- Each jaw lever of a pneumatic tong swings 7° on one of these pins, 600 a year.
- Two plates of aluminium 7075, whose inner faces must stay 15 mm apart, hold its ends. Each has a seat 8 mm across and 2.5 deep, with a 0.5 mm chamfer at the mouth.
- An M5 countersunk screw comes through each plate on the pin's axis. It is tightened to 6 N m, about 7 kN, and its tip ends 4 mm beyond the plate's inner face.
- The lever's bronze bush has a bore of 11.96 mm once pressed in, and is 14.3 mm long.
- Side load: 3 kN at the bush while cutting, up to 6 kN if only one jaw meets work.
- The joint is greased once for a million cycles.

One part has to be bearing journal, spacer and anchor for two screws. A shouldered pin does all three.

The journal is 11.93 mm across, which leaves 0.03 mm of play in the bush. It is exactly 15 mm long, so its shoulders set the distance of the plates. Each shoulder bears on about 37 mm² outside the seat's chamfer. At 7 kN that is 190 MPa, which 7075-class aluminium can take.

The ends are 7.98 mm across and 2.3 long. They carry the side load into the seats, so the screws see no shear. Being shorter than the seats, they never hold the shoulders off. A 0.5 mm fillet at their root avoids a sharp corner.

A single M5 thread runs right through and serves both screws.

The pin is turned from 16MnCr5, case-hardened and ground: a hard face for the bronze over a tough core. The thread is masked during carburising. Only 1.5 mm of wall surrounds it in the ends, and a case from both sides would make them and the thread brittle.

The part in OpenSCAD (millimetres):

```openscad
// Pivot pin. Origin in the middle; the shoulders space the plates.

$fn = 96;

LEAD = 0.3;
GAP = 15;
SPIGOT_D = 7.98;
SPIGOT_L = 2.3;
SPIGOT_R = 0.5;
BUSH_BORE = 12;
BUSH_PRESS = 0.04;  // pressing closes the thin bush's bore by its interference
PIVOT_PLAY = 0.03;
JOURNAL_D = BUSH_BORE - BUSH_PRESS - PIVOT_PLAY;
HOLE_D = 5;

// Upper half of the section, from the hole out to the journal
function half_section() = let (end = GAP / 2 + SPIGOT_L) concat(
    [
        [HOLE_D / 2, end],
        [SPIGOT_D / 2 - LEAD, end],
        [SPIGOT_D / 2, end - LEAD]
    ],
    [
        for (a = [180 : 90 / 24 : 270])
            [SPIGOT_D / 2 + SPIGOT_R + SPIGOT_R * cos(a),
             GAP / 2 + SPIGOT_R + SPIGOT_R * sin(a)]
    ],
    [
        [JOURNAL_D / 2 - LEAD, GAP / 2],
        [JOURNAL_D / 2, GAP / 2 - LEAD]
    ]
);

module pin() {
    upper = half_section();
    lower = [for (i = [len(upper) - 1 : -1 : 0]) [upper[i][0], -upper[i][1]]];
    rotate_extrude()
        polygon(concat(upper, lower));
}

pin();
```
